- Two upright walls form a narrow column between the cable and hose reels of a drill rig. Their inner faces are 320 apart.
- This piece joins the walls at the top and holds down the 4 mm sheet that people walk on.
- The sheet lies on the walls' top edges, and the piece has to support it at the same level.
- One M8 × 16 bolt comes down through the sheet on the column's centre line. Nobody can reach underneath with a spanner.
- Worst load: a 150 kg person with tools standing on the middle, 1.5 kN.
- Wet and dirty, often hosed down.
- Yearly need: 60.

A flat strip across the gap does all of this. It is S355 plate, 320 × 60 × 10, laser-cut, welded to both walls with its top flush with their edges, and painted.

The bolt needs a thread in the piece itself, since no nut can be held below. A tapped M8 hole in the middle gives 10 of thread, more than the bolt's diameter. The bolt passes 4 of sheet and has 12 left, so it fills the thread.

The weakest section is at that hole, where 52 of width remain. With 1.5 kN in the middle and the ends taken as free to turn, the moment is 1,500 × 320/4 = 120 Nm. Divided by 867 mm³ that is 138 MPa, well under the yield of 355. At 5 thick it would be four times as much, and the strip would bend.

The part in CadQuery (millimetres):

```python
"""Column tie."""

import cadquery as cq

WALL_T = 10
COLUMN_HALF = 170

result = (
    cq.Workplane("XY")
    .rect(2 * (COLUMN_HALF - WALL_T), 60)
    .circle(8 / 2)
    .extrude(WALL_T)
)
```
